A nodding cradle turns by ±60° on a drive at one side and on this shaft end at the other. Cables enter the cradle through its middle.

Distances count outward from the face of the cradle's hub:
- Hub: 10 mm thick, bore 38 mm, four screw holes for M4 on a 49 mm circle.
- Ball bearing 40 x 52 x 7 mm, from 20 to 27 mm. Its inner ring, up to 43.8 mm across, must not creep on the shaft. It takes no thrust.
- Encoder ring, bore 38 mm, 6 mm wide, from 50 to 56 mm, bonded on.
- Rubber stops swing past outside a radius of 26 mm, from 8 mm onward. The rubber buffer that they strike is fixed to the hub, outside the same radius, and starts at 7 mm. The housing ends at 64 mm.

Five cables of 3 to 5 mm must pass and twist without chafing. Load: about 40 N across the shaft. Indoor use without maintenance. 20 a year.

The load is trivial, so fits and cable room decide. A 32 mm bore gives the cables all the space that the 38 mm encoder ring allows, with a wall of 3 mm under it. Both mouths are chamfered.

I turn it from 303 stainless, from both ends: it cuts well, and the fitted diameters need no coating. The bearing's journal is ground to 40.01 mm, a light press, so the inner ring doesn't creep. Next to it the shaft drops to 39.96 mm, and the bearing slides on freely until its last millimetres. It stops against a 43 mm collar, which touches only the inner ring.

At the cradle a pilot of 37.96 mm, 4 mm long, centres the stub in the hub. The 58 mm flange is 7 mm thick, as far as the buffer permits, and its four M4 threads go right through. The encoder's seat ends in a shoulder at 50 mm, which places the ring without a gauge.

The part in CadQuery (millimetres):

```python
"""Pitch stub, along y from the cradle's middle: the hub's face is at y = 181, and outward is +y."""

import math
import cadquery as cq


def polar(r, angle):
    return r * math.cos(math.radians(angle)), r * math.sin(math.radians(angle))


def bolt_circle(d, count, start=0):
    return [polar(d / 2, start + k * 360 / count) for k in range(count)]


PITCH = {3: 0.5, 4: 0.7, 5: 0.8, 6: 1, 8: 1.25, 10: 1.5, 16: 2}
LEAD_IN = 0.5
PILOT_PLAY = 0.04
JOURNAL_GRIP = 0.01
YOKE_IN = 200
HUB_OUT = 181
STUB_D, STUB_BORE, STUB_PILOT, STUB_SCREWS = 40, 32, 38, bolt_circle(49, 4, 45)
PITCH_RING = (38, 48, 6)
PITCH_RING_Y = 231
JOURNAL_Y = (YOKE_IN + 1, YOKE_IN + 9)


def turned(points):
    """Revolves a section of (diameter, place along the axis)."""
    section = cq.Workplane("XY").polyline([(d / 2, h) for d, h in points]).close()
    return section.revolve(360, (0, 0, 0), (0, 1, 0))


def tapped(body, face, points, m, engaged):
    """Tapped holes with run-out beyond a screw that goes in so far."""
    depth = math.ceil(engaged + 3.2 * PITCH[m])
    return body.cut(face.pushPoints(points).circle(m / 2).extrude(-depth))


grinding_stock = 0

pilot, neck, ring = (d - PILOT_PLAY for d in (STUB_PILOT, STUB_D, PITCH_RING[0]))
journal = STUB_D + JOURNAL_GRIP + 2 * grinding_stock  # k5, for a 6808 bearing
stub = turned([
    (STUB_BORE + 1, HUB_OUT - 4), (pilot - 1, HUB_OUT - 4), (pilot, HUB_OUT - 3.5), (pilot, HUB_OUT),
    (58, HUB_OUT), (58, HUB_OUT + 7), (43, HUB_OUT + 7), (43, JOURNAL_Y[0]),
    (journal, JOURNAL_Y[0]), (journal, JOURNAL_Y[1] - LEAD_IN), (neck, JOURNAL_Y[1]), (neck, PITCH_RING_Y),
    (ring, PITCH_RING_Y), (ring, PITCH_RING_Y + 6.5), (ring - 1, PITCH_RING_Y + 7),
    (STUB_BORE + 1, PITCH_RING_Y + 7), (STUB_BORE, PITCH_RING_Y + 6.5), (STUB_BORE, HUB_OUT - 3.5),
])
stub = tapped(stub, cq.Workplane("XZ", origin=(0, HUB_OUT, 0)), STUB_SCREWS, 4, 7)

result = stub
```
